This is the long edge member of a flat load deck, 400 a year. Measure along it from its middle. Cross rails at both ends present flat faces at -617 and +617 mm; their steel covers all but the outer 4 mm of your end. Two short ribs meet your inner side at -275 and +115. The deck sheet, 2.5 mm thick, lies on top. It needs M6 threads at -586, -350 and -245 to hold it down, and at +73 and +489 for customers' equipment, all on your centre line.

Treat 760 N on any one equipment thread as the worst case: the whole downhill pull of a 300 kg load on a 15 degree bank. The cross rails and ribs are 30 mm deep, and yours should finish level with them above and below. Rain must not get in through the threads.

To finish level with its neighbours the rail is 30 mm square tube, here with a 1.5 mm wall in S235, sawn to 1,234 mm so that it butts between the cross rails.

A 1.5 mm wall is too thin to tap for M6. Five 9 mm holes in the top take closed-end rivet nuts, which keep rain out, and each hole is countersunk so that the nut's head lies flush under the deck sheet. The worst thread is the one at +489, on the 502 mm span between the rib at +115 and the end. There 760 N gives 72 N m, or about 65 MPa at the hole, well inside 235. The saw leaves sharp ends, and the cross rails' steel doesn't cover their outer 4 mm, so the end edges are broken 0.3 mm, inside and out.

The part in CadQuery (millimetres):

```python
"""Side rail."""

import cadquery as cq

EDGE_BREAK = 0.3  # on the cut edges that a hand meets
RAIL, RAIL_WALL, RAIL_R = 30, 1.5, 3  # square tube
END_RAIL_Y = 632
SIDE_SCREW_Y, SIDE_FIXING_Y = (-586, -350, -245), (73, 489)
RIVET_HOLE = 9
RIVET_HEAD = 10.6

LENGTH = 2 * END_RAIL_Y - RAIL
BORE = RAIL - 2 * RAIL_WALL

bore = cq.Workplane("XY").box(LENGTH, BORE, BORE).edges("|X").fillet(RAIL_R - RAIL_WALL)

rail = (
    cq.Workplane("XY")
    .box(LENGTH, RAIL, RAIL)
    .edges("|X")
    .fillet(RAIL_R)
    .cut(bore)
    .faces("<X or >X")
    .edges()
    .chamfer(EDGE_BREAK)
)

# rivet holes, through the top wall only
rail = (
    rail.copyWorkplane(cq.Workplane("XY", origin=(0, 0, RAIL / 2)))
    .pushPoints([(y, 0) for y in SIDE_SCREW_Y + SIDE_FIXING_Y])
    .cskHole(RIVET_HOLE, RIVET_HEAD, 90, depth=RAIL / 2)
)

result = rail
```
